Two of these, 6,000 a year, hold up the sheet-metal hoods over the screen hinges of a console drawer.

- Datum: x from the bracket's middle, y behind the front of the unit's rack ears, z above the unit's underside.
- Below: tray floor, top face at z 2.5. Two M3 screws come up through it at x ±4.5, y 325.
- Above: hood, underside at z 42. One M3 screw comes down at x 0, y 339.5.
- Ahead: the keyboard deck ends at y 318. Above z 27, a socket reaches back to y 330.
- Behind: a folding cable arm sweeps everything from y 334 back, up to z 30.
- Load: one leaning hand on the hood, 50 N down.
- The threads for all three screws must be in this piece, as no nut can be reached.

Socket and cable arm leave a slot only 4 mm deep for anything upright, from y 330 to 334. The web stands there, at y 332 to 333.5. The foot turns forward and the top turns back over the arm, which makes a Z.

It is 18 mm wide, in 1.5 mm DC01 steel. The hood screw overhangs the foot's heel by 9 mm, so 50 N bends the foot to 50 × 9/(18 × 1.5²/6) = 67 MPa, which mild steel bears.

The threads sit in collars drawn 1.3 mm out of the sheet, giving 2.8 mm of M3 instead of 1.5. At 6,000 a year a small two-station die pays: it draws the collars, then blanks the outline, located by a 4 mm pilot hole in the web. M3 taps through the three collars, two bends and powder coat, with the threads plugged, finish it.

The model, in CadQuery:

```python
"""Hood bracket."""

import cadquery as cq

SHEET, HEAVY = 1.0, 1.5  # steel gauges, each bent at an inside radius of one thickness
HEIGHT = 43
BOX_TOP = HEIGHT - SHEET
TRAY_Z = 1.5
FLOOR = TRAY_Z + SHEET
HOOD_SCREW = (139.5, 339.5)
BRACKET_Y, FOOT_Y, FOOT_PITCH = 332, 325, 9


def tapped_collar(body, plane, places, thread=3, t=HEAVY, high=1.3):
    """A metric thread in a collar drawn out of the sheet."""
    collars = cq.Workplane(plane).workplane(offset=t).pushPoints(places).circle((thread + t) / 2).extrude(high)
    holes = cq.Workplane(plane).pushPoints(places).circle(thread / 2).extrude(t + high)
    return body.union(collars).cut(holes)


def corners(*points):
    """The bend edges that run along x through two points in YZ."""
    a, b = [cq.selectors.NearestToPointSelector((0, y, z)) for y, z in points]
    return a + b


rear = BRACKET_Y + HEAVY
foot_end, top_end = FOOT_Y - 5.5, HOOD_SCREW[1] + 5.5

bracket = (
    cq.Workplane("YZ")
    .polyline([
        (rear, FLOOR),
        (foot_end, FLOOR),
        (foot_end, FLOOR + HEAVY),
        (BRACKET_Y, FLOOR + HEAVY),
        (BRACKET_Y, BOX_TOP),
        (top_end, BOX_TOP),
        (top_end, BOX_TOP - HEAVY),
        (rear, BOX_TOP - HEAVY),
    ])
    .close()
    .extrude(FOOT_PITCH, both=True)
    .edges(corners((BRACKET_Y, FLOOR + HEAVY), (rear, BOX_TOP - HEAVY)))
    .fillet(HEAVY)
    .edges(corners((rear, FLOOR), (BRACKET_Y, BOX_TOP)))
    .fillet(2 * HEAVY)
)

# for the die's pilot
pilot = cq.Workplane("XZ", origin=(0, rear, HEIGHT / 2)).circle(4 / 2).extrude(HEAVY)
bracket = bracket.cut(pilot)

foot = cq.Plane(origin=(0, FOOT_Y, FLOOR), xDir=(1, 0, 0), normal=(0, 0, 1))
top = cq.Plane(origin=(0, HOOD_SCREW[1], BOX_TOP), xDir=(1, 0, 0), normal=(0, 0, -1))
bracket = tapped_collar(bracket, foot, [(-FOOT_PITCH / 2, 0), (FOOT_PITCH / 2, 0)])
bracket = tapped_collar(bracket, top, [(0, 0)])

result = bracket
```
